Customers bolt their grippers to this part, the last link of a 150 kg robot. Its outer face follows ISO 9409-1-160-6-M10: 200 mm across, six M10 on a 160 mm circle, a 100 mm H7 recess and a 10 mm H7 pin hole. That face must lie 27 mm ahead of the roll reducer's output face, which is 130 mm across, with twelve M10 threads on an 82 mm circle and two 8 mm dowel holes on a 110 mm circle, opposite each other and each midway between two threads. The reducer's fixed case, 160 mm across at its front, begins 4 mm behind the output face. Around it, the heads of the housing's screws stand on a 186 mm circle, up to 3 mm behind the output face, and do not turn. The payload's centre is 240 mm ahead of the tool face and 270 mm off the axis; the reducer peaks at 1,500 N·m. Tools are changed often, in coolant spray, and we ship 1,000 robots a year.

The standard fixes the front and the reducer fixes the back, so the work lies in joining them within 27 mm. The reducer's screws go in through the 100 mm recess: their 17 mm counterbores reach 49.5 mm from the axis and just fit inside it. The heads are sunk 10 mm below the recess's 8 mm deep floor and leave the tool's spigot free.

Twelve M10 screws at 34 kN each hold 12 × 34 × 0.15 × 41 mm = 2,500 N·m by friction, above the 1,500 N·m peak. The dowels only keep the angle. A 2 mm deep, 130 mm recess at the back centres the part on the reducer. Its rim turns 2 mm clear of the fixed case.

Behind the 200 mm disc the part narrows to 140 mm, so the disc turns 12 mm clear of the fixed screw heads. The disc is 18 mm thick, and the tool threads run right through it.

Frequent tool changes wear threads and the pin hole, so I use tempered 42CrMo4. It is turned from bar, then drilled, reamed and tapped. It is left bright, so it must be kept oiled against coolant.

The model, in FreeCAD:

```python
"""Tool flange. z runs toward the tool: the reducer's output face lies at z = 2, and the tool face at z = 29."""

import math
import FreeCAD as App
import Part
from FreeCAD import Vector

HAND_LENGTH = 230
LEAD_IN = 0.5
CLEAR = {3: 3.4, 4: 4.5, 5: 5.5, 6: 6.6, 8: 9, 10: 11, 12: 13.5, 16: 17.5, 24: 25}
DOWEL_D = 8


def polar(radius, angle, z=0):
    return Vector(radius * math.cos(math.radians(angle)), radius * math.sin(math.radians(angle)), z)


def ring(radius, count, first=0, z=0):
    return [polar(radius, first + 360 * k / count, z) for k in range(count)]


def half_section(points):
    return Part.Face(Part.makePolygon([Vector(r, 0, z) for r, z in points + points[:1]]))


def spun(points):
    return half_section(points).revolve(Vector(0, 0, 0), Vector(0, 0, 1), 360)


def ream(d, depth):
    """A reamed hole that goes down from the origin, with its core hole below."""
    r = d / 2
    return spun([
        (0, 0), (r, 0), (r, -depth), (r - 0.1, -depth), (r - 0.1, -depth - 1),
        (0, -depth - 1 - r * math.tan(math.radians(20))),
    ])


WR_OUTPUT_D = 130
A6_OUTPUT = 203  # to the reducer's output face; like HAND_LENGTH, to the tool face, it is measured from where the wrist's axes cross
TOOL_T = HAND_LENGTH - A6_OUTPUT + 2
WR_DOWELS = ring(55, 2, z=2)
WR_INNER_SCREWS = ring(41, 12, 15)
EDGE = 1

# ISO 9409-1-160-6-M10
flange = spun([
    # outside
    (70 - EDGE, 0), (70, EDGE), (70, 11),
    (100 - EDGE, 11), (100, 11 + EDGE), (100, TOOL_T - EDGE), (100 - EDGE, TOOL_T),
    # recess in the tool face
    (50 + LEAD_IN, TOOL_T), (50, TOOL_T - LEAD_IN), (50, TOOL_T - 8), (0, TOOL_T - 8),
    # seat on the reducer's output
    (0, 2), (WR_OUTPUT_D / 2, 2), (WR_OUTPUT_D / 2, LEAD_IN), (WR_OUTPUT_D / 2 + LEAD_IN, 0),
])

cuts = []
# tool threads
cuts += [Part.makeCylinder(10 / 2, TOOL_T, p) for p in ring(80, 6, 30)]
# tool pin
cuts.append(ream(10, 12).translated(Vector(80, 0, TOOL_T)))
# heads
heads = [Part.makeCylinder(17 / 2, 10, p + Vector(0, 0, TOOL_T - 18)) for p in WR_INNER_SCREWS]
# screws
screws = [Part.makeCylinder(CLEAR[10] / 2, TOOL_T - 8, p) for p in WR_INNER_SCREWS]
# dowels
dowel = ream(DOWEL_D, 10).rotated(Vector(0, 0, 0), Vector(1, 0, 0), 180)
cuts += [dowel.translated(p) for p in WR_DOWELS]

result = flange
for tool in cuts + heads + screws:
    result = result.cut(tool)
result = result.removeSplitter()
Part.show(result)
```
